- Hangs an aircraft's boom from a wing spar. Each boom has two, 80 mm apart; 160 a year.
- Datum: x from the boom's middle, z above the ground.
- Keel: a 25 mm square tube, from z = 304 to 329. It must not be drilled here.
- Above: two 16 mm posts stand on the frame at x = ±16, z = 385.8. An M6 bolt comes down through each.
- Two 17 mm cable conduits pass at x = ±23, z = 317.
- More cables run over the keel, in a way 56 mm wide from z = 334 to 372.
- Boom shell: inside half width 38 mm, floor at z = 299.5 with a joining strip on it. At a boom's rear frame, a 2.9 mm tapping screw comes through each flank at z = 372.
- Load: 145 N·m of pitch on the boom, which is 1.8 kN up or down on one frame. The boom must not roll.

The load comes down two bolts, goes round a cable way and into a tube that may not be drilled. So the frame is a closed ring, bonded round the keel, and milled from 12 mm 6061 plate.

The window is 25.4 mm, which leaves 0.2 mm a side for glue. Above the cable way a bridge 13.8 mm deep takes the M6 threads, more than two diameters of them. At 900 N a bolt, 12 mm from the way's side, it sees about 57 MPa at the hole. The side walls are about 9 mm wide.

Two bolts side by side, 32 mm apart, hold the boom against rolling, which one in the middle would not. The conduits get 17.2 mm holes beside the keel. The foot is cut flat to clear the joining strip, and the flanks have 2.6 mm pilot holes for the shell's screws. A hole of 2.2 mm is only the root of a 2.9 mm tapping screw's thread, which suits plastic, but in 8 mm of solid 6061 the screw would jam or shear. The frame is anodised with its threads masked.

CAD program (build123d, mm):

```python
"""Post frame. Bonded round the undrilled keel under a wing spar. Its two bolts stand side by side, and hold the boom against rolling.."""

import math
from collections import namedtuple
from build123d import *

PORT, STARBOARD = 1, -1
Y = Vector(0, 1, 0)
Z = Vector(0, 0, 1)
CUT = Mode.SUBTRACT
PLAY = 0.2
TUBE_R, FIT_PLAY = 3, 0.4  # corners of the square tubes, and their play in a milled fitting that is bonded round them
STRIP_ROOM = 1.4
THICK_PLY = 6
PITCH = {3: 0.5, 4: 0.7, 5: 0.8, 6: 1.0}
Drilled = namedtuple("Drilled", "d at way depth tap", defaults=[0])
WING_Z = 416
PLUG_L = 18
PLUG_GAP = 0.4
PLUG_Z = 404
FITTING_T = 12
BOOM_BOLT_X = 16  # each side of a boom's middle
BOOM_HALF = 39.5
SADDLE_Z = WING_Z - 14
BOOM_ROWS = [(-853, 0, 335, 335, 335), (-838, 18, 319, 360, 336), (-800, 32, 305, 391, 340), (-755, 38, 299, 402, 344),
             *((y, BOOM_HALF, 298, top, 346) for y, top in ((-700, 400), (-620, 394), (-320, 394), (-110, SADDLE_Z), (100, SADDLE_Z), (360, 394), (870, 394))),
             (1000, 37, 302, 391, 349), (1100, 32, 312, 388, 353), (1200, 26, 328, 386, 358)]
BOOM_FULL, BOOM_WALL = (3.2, 3.2), 1.5
KEEL = 25
KEEL_Z = 304
CONDUIT_D = 17
CHANNEL_X, CHANNEL_Z, CHANNEL_D = 23, 317, CONDUIT_D + PLAY  # its way through the frames, on each side of the keel.
FRAME_WAY_HALF, FRAME_WAY_Z, FRAME_WAY_R = 28, (334, 372), 6  # cable way over the keel
TAIL_FRAME_Y = (750, 850)
UPPER_SCREW_Z = 372


def facing(at, way):
    """A place whose z points that way."""
    return Plane(tuple(at), z_dir=tuple(way)).location


def rod(d, at, way, length, mode=Mode.ADD):
    with Locations(facing(at, way)):
        Cylinder(d / 2, length, align=(Align.CENTER, Align.CENTER, Align.MIN), mode=mode)


def bore(d, at, way, length):
    rod(d, at, way, length, CUT)


def drill(holes):
    """Plain holes, and tapped ones with their core drilled on past the thread."""
    for hole in holes:
        if hole.tap:
            bore(hole.d, hole.at, hole.way, hole.tap)
        if hole.depth > hole.tap:
            bore(hole.d - PITCH[hole.d] if hole.tap else hole.d, hole.at, hole.way, hole.depth)


Body = namedtuple("Body", "rows full sections")
BOOM = Body(tuple(BOOM_ROWS), BOOM_FULL, 72)
LEAN = math.tan(math.radians(1.5))  # draft at the parting of the formed halves


def sizes_at(body, y, wall=0):
    """Half width, bottom, top and widest line at y, a wall's thickness inside the skin. The lines leave the nose square and never overshoot a row."""
    if wall:
        near = [(sizes_at(body, y + wall * math.sin(a)), wall * math.cos(a)) for a in map(math.radians, range(-80, 81, 10))]
        return min(s[0] - d for s, d in near), max(s[1] + d for s, d in near), min(s[2] - d for s, d in near), sizes_at(body, y)[3]
    rows = body.rows
    knots = [math.sqrt(row[0] - rows[0][0]) for row in rows]
    u = math.sqrt(max(y - rows[0][0], 0))
    k = min(sum(knot <= u for knot in knots), len(rows) - 1) - 1
    step = knots[k + 1] - knots[k]
    t, beyond, sizes = min((u - knots[k]) / step, 1), max(u - knots[-1], 0), []
    for column in range(1, 5):
        rates = [(b[column] - a[column]) / (q - p) for a, b, p, q in zip(rows, rows[1:], knots, knots[1:])]
        slopes = [rates[0], *(2 * p * q / (p + q) if p * q > 0 else 0 for p, q in zip(rates, rates[1:])), rates[-1]]
        sizes.append((1 + 2 * t) * (1 - t) ** 2 * rows[k][column] + t * t * (3 - 2 * t) * rows[k + 1][column]
                     + step * t * (1 - t) * ((1 - t) * slopes[k] - t * slopes[k + 1]) + beyond * slopes[-1])
    return tuple(sizes)


def between_strips(body, wall, y, thickness):
    """The lowest and highest z of a frame that the joining strips pass."""
    faces = [sizes_at(body, y + s * thickness / 2) for s in (-1, 1)]
    return max(face[1] for face in faces) + wall + STRIP_ROOM, min(face[2] for face in faces) - wall - STRIP_ROOM


def flank(body, y, z):
    """The point of the port side at y and z."""
    half, bottom, top, mid = sizes_at(body, y)
    n, high = (body.full[0], top - mid) if z > mid else (body.full[1], mid - bottom)
    return Vector(half * (1 - abs((z - mid) / (high - LEAN * half)) ** n) ** (1 / n), y, z)


def on_flank(body, y, z):
    """A place on the port side, with z square to the skin."""
    at = flank(body, y, z)
    return Plane(at, z_dir=(flank(body, y + 1, z) - at).cross(flank(body, y, z + 1) - at))


def on_starboard(place):
    """The mirror image of a place on the port side."""
    across = lambda v: Vector(-v.X, v.Y, v.Z)
    return Plane(across(place.origin), z_dir=across(place.z_dir))


PLUG_FOOT = PLUG_Z - PLUG_GAP / 2 - PLUG_L


def tube_window(at, size):
    with Locations(at):
        RectangleRounded(size + FIT_PLAY, size + FIT_PLAY, TUBE_R + FIT_PLAY / 2, mode=CUT)


PILOT_HOLE, PILOT_DEPTH = 2.6, 10  # for a 2.9 mm tapping screw in solid aluminium; 2.2 would suit only plastic


def flank_screw_place(side, y, z):
    """On a boom's parallel middle, with z square to the skin."""
    port = Plane(flank(BOOM, 0, z) + Y * y, z_dir=on_flank(BOOM, 0, z).z_dir)
    return port if side == PORT else on_starboard(port)


FRAME_FOOT, FRAME_HEAD = between_strips(BOOM, BOOM_WALL, TAIL_FRAME_Y[0], THICK_PLY)  # on the boom's parallel part


def frame_way():
    with BuildSketch(Plane.XZ, mode=Mode.PRIVATE) as outline:
        with Locations((0, sum(FRAME_WAY_Z) / 2)):
            RectangleRounded(2 * FRAME_WAY_HALF, FRAME_WAY_Z[1] - FRAME_WAY_Z[0], FRAME_WAY_R)
    return outline.sketch


def flank_pilots(y, z):
    """For the screws that hold the boom's halves to a frame."""
    return [Drilled(PILOT_HOLE, place.origin, -place.z_dir, PILOT_DEPTH) for place in (flank_screw_place(side, y, z) for side in (PORT, STARBOARD))]


POST_FRAME_OUTLINE = [(15, FRAME_FOOT), (23, 303.4), (29.5, 308.1), (34.3, 315.8), (36.8, 325.5), (37.3, 366), (36, 376), (28, PLUG_FOOT)]  # port side, from the bottom up
POST_FRAME_HOLES = [*(Drilled(6, (x, 0, PLUG_FOOT), -Z, PLUG_FOOT - FRAME_WAY_Z[1] + 5, PLUG_FOOT - FRAME_WAY_Z[1] + 3) for x in (BOOM_BOLT_X, -BOOM_BOLT_X)),
                    *flank_pilots(0, UPPER_SCREW_Z)]

with BuildPart() as part:
    with BuildSketch(Plane.XZ):
        Polygon(*POST_FRAME_OUTLINE, *((-x, z) for x, z in POST_FRAME_OUTLINE[::-1]), align=None)
        tube_window((0, KEEL_Z + KEEL / 2), KEEL)
        with Locations((CHANNEL_X, CHANNEL_Z), (-CHANNEL_X, CHANNEL_Z)):
            Circle(CHANNEL_D / 2, mode=CUT)
    extrude(amount=FITTING_T / 2, both=True)
    extrude(frame_way(), FITTING_T, both=True, mode=CUT)
    drill(POST_FRAME_HOLES)

result = part.part
```
